This is the right-hand wall of a benchtop robot's base. It joins floor, deck supports, bridge column and feet. We need 300 a year, and other machine lengths should share its tooling.

Measure x inward from the outer face, y back from the front panel's foremost edge, z up from the bench.
- The wall runs from y 60 to 643 and z 15 to 140.
- Two cross bars, 30 wide, rest at z 112, centred at y 75 and 520; M5 screws at x 35, 7.5 either side of each centre.
- A 3 mm floor sheet fits flush underneath: M4 at x 35, y 160, 350, 550. Feet: M8 at x 35, y 110 and 605.
- Column on the outer face: M8 at y 535 and 594, z 52 and 96; 6 mm dowels at z 109, y 531 and 598; a 25 mm cable hole at y 565, z 74.
- Rear panel: M5 at x 12, z 52 and 96.
- The column may push sideways at z 470 with 63 N in work, and about 530 N for a moment when the bridge's slide hits its end stop.

Everything that changes along this wall is a hole, so one hollow 6063-T6 extrusion does it, sawn to 583 mm and drilled in a jig. Another machine length needs only another cut.

The wall is 24 mm thick, and two 8 mm ledges reach 45 mm inward. The lower one starts at z 18, so the floor sheet ends flush underneath. The upper one carries the cross bars at z 112.

Three chambers lighten the section, and between them I leave solid ribs 12 mm high at z 52 and 96. The column's M8 threads run through the full 24 mm there, and the rear panel's M5 threads enter the same ribs from the end. The end-stop push gives 530 N x 396 mm = 210 N m; over bolt rows 44 mm apart that is about 4,800 N on two screws, which this thread length carries easily. The dowels sit in 12 mm of solid metal in front of the top chamber. Two T-slots run along the outer face.

The model, in FreeCAD:

```python
"""Right side. x = 0 is its outer face and inward is -x, so the brief's x 35 is -35 here; y and z are the brief's."""

import math
import FreeCAD as App
import Part
from FreeCAD import Vector

BASE_HALF, BASE_FRONT, BASE_REAR = 295, 60, 643
FOOT_H = 15
DECK_Z = 140
DECK_T = 8
FLOOR_T = 3
FLOOR_Z, UNDER_DECK = FOOT_H + FLOOR_T, DECK_Z - DECK_T
SIDE_W, SIDE_SLOTS, SIDE_FLUTES = 24, (31, 121), (10.5, 14.5, 18.5)
LEDGE_W, LEDGE_T, LEDGE_X = 45, 8, 260
CROSS_H = 20
CROSS_Y = (75, 520)
CROSS_Z = UNDER_DECK - CROSS_H
CROSS_SCREWS = (-7.5, 7.5)
FLOOR_SCREWS = (160, 350, 550)
FEET_Y = (110, 605)
HARNESS_Y = 565
HARNESS_Z = 74
HARNESS_D = 25
COLUMN_BOLTS = [(y, z) for y in (535, 594) for z in (52, 96)]
COLUMN_DOWELS = [(531, 109), (598, 109)]
COARSE = {3: 0.5, 4: 0.7, 5: 0.8, 6: 1, 8: 1.25, 12: 1.75}
NX, PY, NY, PZ, NZ = (Vector(*v) for v in ((-1, 0, 0), (0, 1, 0), (0, -1, 0), (0, 0, 1), (0, 0, -1)))
BOTH = (-1, 1)


def outline(points, radius=0):
    """A bar along the whole side from an x, z polygon; a point's third number is the radius of that corner."""
    flat = [Vector(p[0], BASE_FRONT, p[1]) for p in points]
    corners = []
    for i, p in enumerate(flat):
        r = points[i][2] if len(points[i]) > 2 else radius
        if not r:
            corners.append((p, None, p))
            continue
        u = (flat[i - 1] - p).normalize()
        v = (flat[(i + 1) % len(flat)] - p).normalize()
        half = u.getAngle(v) / 2
        reach = r / math.tan(half)
        middle = p + (u + v).normalize() * (r / math.sin(half) - r)
        corners.append((p + u * reach, middle, p + v * reach))
    edges = []
    for (start, middle, end), following in zip(corners, corners[1:] + corners[:1]):
        if middle is not None:
            edges.append(Part.Arc(start, middle, end).toShape())
        edges.append(Part.LineSegment(end, following[0]).toShape())
    return Part.Face(Part.Wire(edges)).extrude(PY * (BASE_REAR - BASE_FRONT))


def panel(x0, x1, z0, z1, radius=0):
    return outline([(x0, z0), (x1, z0), (x1, z1), (x0, z1)], radius)


def hole(points, way, d, depth):
    """Drilled holes that enter at points."""
    return [Part.makeCylinder(d / 2, depth, Vector(*p), way) for p in points]


def tapped(points, way, m, depth, blind=False):
    drills = hole(points, way, m, depth)
    if blind:
        pitch = COARSE[m]
        core, past = round(m - pitch, 1) / 2, 3 * pitch
        for p in points:
            bottom = Vector(*p) + way * depth
            drills.append(Part.makeCylinder(core, past, bottom, way))
            drills.append(Part.makeCone(core, 0, 0.6 * core, bottom + way * past, way))
    return drills


def dowel_holes(points, way, d, depth):
    """Reamed for pressed ISO 2338 pins."""
    return hole(points, way, d - 0.02, depth)


REAR_SCREWS = [(s * (BASE_HALF - SIDE_W / 2), z) for s in BOTH for _, z in COLUMN_BOLTS[:2]]


def side_section(side):
    """Hollow profile with two T-slots outside and two ledges inside; x = 0 is its outer face."""
    wall = [(0, FOOT_H, 1.5), (SIDE_W, FOOT_H), (SIDE_W, FLOOR_Z, 0), (LEDGE_W, FLOOR_Z), (LEDGE_W, FLOOR_Z + LEDGE_T),
            (SIDE_W, FLOOR_Z + LEDGE_T, 2), (SIDE_W, CROSS_Z - LEDGE_T, 2), (LEDGE_W, CROSS_Z - LEDGE_T), (LEDGE_W, CROSS_Z),
            (SIDE_W, CROSS_Z), (SIDE_W, DECK_Z), (0, DECK_Z, 4)]
    body = outline([(-side * a, *rest) for a, *rest in wall], 0.5)
    cuts = []
    for z in SIDE_SLOTS:
        cuts.append(panel(side, -side * 4, z - 3, z + 3))
        cuts.append(panel(-side * 3, -side * 8, z - 5.5, z + 5.5, 1))
    for a in SIDE_FLUTES:
        cuts.append(outline([(-side * a - 1, DECK_Z), (-side * a, DECK_Z - 0.8), (-side * a + 1, DECK_Z)]))
    for a, z0, z1 in ((12, 21, 46), (5, 58, 90), (12, 102, 134)):
        cuts.append(panel(-side * a, -side * (SIDE_W - 5), z0, z1, 2))
    return body.cut(cuts).removeSplitter()


side = 1

ledge = side * (LEDGE_X - BASE_HALF)
part = side_section(side)
holes = tapped([(ledge, y + dy, CROSS_Z) for y in CROSS_Y for dy in CROSS_SCREWS], NZ, 5, LEDGE_T)
holes += tapped([(ledge, y, FLOOR_Z) for y in FLOOR_SCREWS], PZ, 4, LEDGE_T)
holes += tapped([(ledge, y, FLOOR_Z) for y in FEET_Y], PZ, 8, LEDGE_T)
holes += tapped([(0, y, z) for y, z in COLUMN_BOLTS], NX * side, 8, SIDE_W)
holes += dowel_holes([(0, y, z) for y, z in COLUMN_DOWELS], NX * side, 6, SIDE_W / 2)
holes += hole([(0, HARNESS_Y, HARNESS_Z)], NX * side, HARNESS_D, SIDE_W)
holes += tapped([(-side * SIDE_W / 2, BASE_REAR, z) for _, z in REAR_SCREWS[:2]], NY, 5, 12, blind=True)

result = part.cut(holes).removeSplitter()
Part.show(result)
```
